This is the worm wheel that turns a vertical spindle by 3 degrees for each turn of a worm. It holds 20 N m and also clamps the inner ring of the spindle's bearing from below.

Heights are from the worm's axis. The hardened worm is single start, right hand, module 1.5, 28 mm pitch diameter, 14.5 degrees pressure angle, at 104.13 mm centre distance. It is already in place, so the wheel comes up from below. The bearing's underside is at +12, its inner ring 100 mm in the bore and about 124 mm outside. The spindle has a 46 mm pilot, six M5 threads on a 32 mm radius and a 5 mm dowel there, in a face at +12.3, so that the hub bears on the ring alone. The housing's ceiling is at +8 and reaches in under the bearing's outer ring to 132 mm diameter.

An encoder ring, 81.5 mm across, hangs at +2 from three M3 screws on a 34 mm radius. Its fixed read head and bracket reach 73 mm from the axis, up to +1. Greased; 40 a year.

Three degrees a turn means 120 teeth. At 20 N m the tooth force is 20 / 0.090 = 222 N. Phosphor bronze runs well on the hardened worm. The blank is turned and the teeth are hobbed, with gaps straight through so that the wheel slides up past the worm.

The toothed rim is 14 mm wide, from -7 to +7, which leaves 1 mm to the ceiling. Inside it a hub of 112 mm diameter rises to +12. It presses on the bearing's inner ring and stays clear of the outer one.

From below, the wheel is hollow to 78 mm radius up to +2. The read head and its bracket stand in this recess with about 5 mm to spare at the rim and 1 mm above, and the rim keeps 10 mm of metal under the teeth.

The M5 heads are sunk 5.4 mm into the 10 mm hub, so the encoder ring lies flat over them.

The part in FreeCAD (millimetres):

```python
"""Heading wheel. Its hub clamps the bearing's inner ring.."""

import math
import FreeCAD as App
import Part
from FreeCAD import Vector

DOWN = Vector(0, 0, -1)
UP = Vector(0, 0, 1)


def polar(r, angle):
    return r * math.cos(math.radians(angle)), r * math.sin(math.radians(angle))


def ring(r, count, first=0):
    return [polar(r, first + 360 * k / count) for k in range(count)]


CLEAR = {3: 3.4, 4: 4.5, 5: 5.5, 6: 6.6, 8: 9}
COUNTERBORE = {3: 6.5, 4: 8, 5: 10, 6: 11, 8: 14.5}
HEAD = {3: 5.5, 4: 7, 5: 8.5, 6: 10, 8: 13}
SINK = {d: d + 0.4 for d in HEAD}  # depth of a counterbore
DOWEL = 5
LEAD_IN = 0.5
DECK_Z = 134
BASE_TURN = -22  # the worm lies at 180 - 22 degrees about the spindle, and a tooth points at it
HEADING_M, HEADING_WORM_D, HEADING_TEETH = 1.5, 28, 120
PRESSURE, BACKLASH = 14.5, 0.04  # the backlash as set lets this wheel turn 1.5 minutes in all
HEADING_HELIX = math.degrees(math.asin(HEADING_M / HEADING_WORM_D))
HEADING_LEAD = math.pi * HEADING_M / math.cos(math.radians(HEADING_HELIX))
HEADING_WHEEL_R = HEADING_TEETH * HEADING_LEAD / math.tau
HEADING_WORM_Z = DECK_Z - 50
MAIN_Z = DECK_Z - 38
SPINDLE_FLANGE_D = 112
SPINDLE_PILOT_D = 46
WHEEL_W, WHEEL_WEB_Z, WHEEL_RIM_R = 14, HEADING_WORM_Z + 2, 78
WHEEL_SCREWS, WHEEL_DOWEL = ring(32, 6), polar(32, 90)
RING_SCREWS = ring(34, 3, 30)


def spots(points, level):
    """Places at that height; the points give the other two coordinates."""
    return [Vector(*p, level) for p in points]


def holes(places, way, *steps):
    """Cutters for round holes that run along way; each step is a diameter and its depth."""
    return [Part.makeCylinder(d / 2, depth, place, way) for place in places for d, depth in steps]


def counterbored(places, way, d, through, sink=None):
    return holes(places, way, (CLEAR[d], through), (COUNTERBORE[d], sink or SINK[d]))


def revolved(points):
    """A turned shape from corners (radius, along), or (radius, along, chamfer)."""
    corners = []
    for before, point, after in zip(points[-1:] + points[:-1], points, points[1:] + points[:1]):
        here = Vector(point[0], 0, point[1])
        if len(point) > 2:
            for p in (before, after):
                side = Vector(p[0], 0, p[1]) - here
                side.normalize()
                corners.append(here + side * point[2])
        else:
            corners.append(here)
    section = Part.Face(Part.makePolygon(corners + corners[:1]))
    return section.revolve(Vector(0, 0, 0), UP, 360)


def tooth_half(module, count, helix, at, backlash=0):
    """Half the angle that an involute tooth spans at a radius."""
    transverse = module / math.cos(math.radians(helix))
    pressure = math.atan(math.tan(math.radians(PRESSURE)) * transverse / module)
    r = count * transverse / 2
    involute = lambda a: math.tan(a) - a
    return math.degrees((math.pi * transverse / 2 - backlash) / (2 * r) + involute(pressure) - involute(math.acos(min(1, r * math.cos(pressure) / at))))


def spline(points):
    curve = Part.BSplineCurve()
    curve.interpolate(points)
    return curve.toShape()


def cut_teeth(blank, turn, module, count, helix, width):
    """Leaves right-hand involute teeth on a blank that lies about the XY plane; a tooth points along the angle turn."""
    r = count * module / math.cos(math.radians(helix)) / 2
    half = lambda at: tooth_half(module, count, helix, at, BACKLASH)
    radii, sections = [r + k * module for k in (-1.25, -0.9, -0.4, 0.6, 1.6)], []
    for along in (-width / 2 - 1, width / 2 + 1):
        twist, edges = turn + math.degrees(along * math.tan(math.radians(helix)) / r), []
        for k in range(count):
            middle, following = twist + 360 * k / count, twist + 360 * (k + 1) / count
            rising = [Vector(*polar(at, middle - half(at)), along) for at in radii]
            falling = [Vector(*polar(at, middle + half(at)), along) for at in radii[::-1]]
            next_root = Vector(*polar(radii[0], following - half(radii[0])), along)
            edges += [
                spline(rising),
                Part.LineSegment(rising[-1], falling[0]).toShape(),
                spline(falling),
                Part.LineSegment(falling[-1], next_root).toShape(),
            ]
        sections.append(Part.Wire(edges))
    return blank.common(Part.makeLoft(sections, True, True))


def heading_wheel_blank():
    web, hub, tip, bore = WHEEL_WEB_Z - HEADING_WORM_Z, MAIN_Z - HEADING_WORM_Z, HEADING_WHEEL_R + HEADING_M, SPINDLE_PILOT_D / 2
    return revolved([(bore, web, 0.3), (WHEEL_RIM_R, web), (WHEEL_RIM_R, -WHEEL_W / 2, LEAD_IN), (tip, -WHEEL_W / 2), (tip, WHEEL_W / 2),
                     (SPINDLE_FLANGE_D / 2, WHEEL_W / 2), (SPINDLE_FLANGE_D / 2, hub, LEAD_IN), (bore, hub, LEAD_IN)])


web, through = WHEEL_WEB_Z - HEADING_WORM_Z, MAIN_Z - WHEEL_WEB_Z
wheel = heading_wheel_blank()
wheel = cut_teeth(wheel, 180 + BASE_TURN, HEADING_M, HEADING_TEETH, HEADING_HELIX, 2 * (web + through))
cutters = counterbored(spots(WHEEL_SCREWS, web), UP, 5, through)
cutters += holes(spots([WHEEL_DOWEL], web), UP, (DOWEL, through))
cutters += holes(spots(RING_SCREWS, web), UP, (3, through))  # M3, for the encoder ring
wheel = wheel.cut(cutters)

result = wheel
Part.show(result)
```
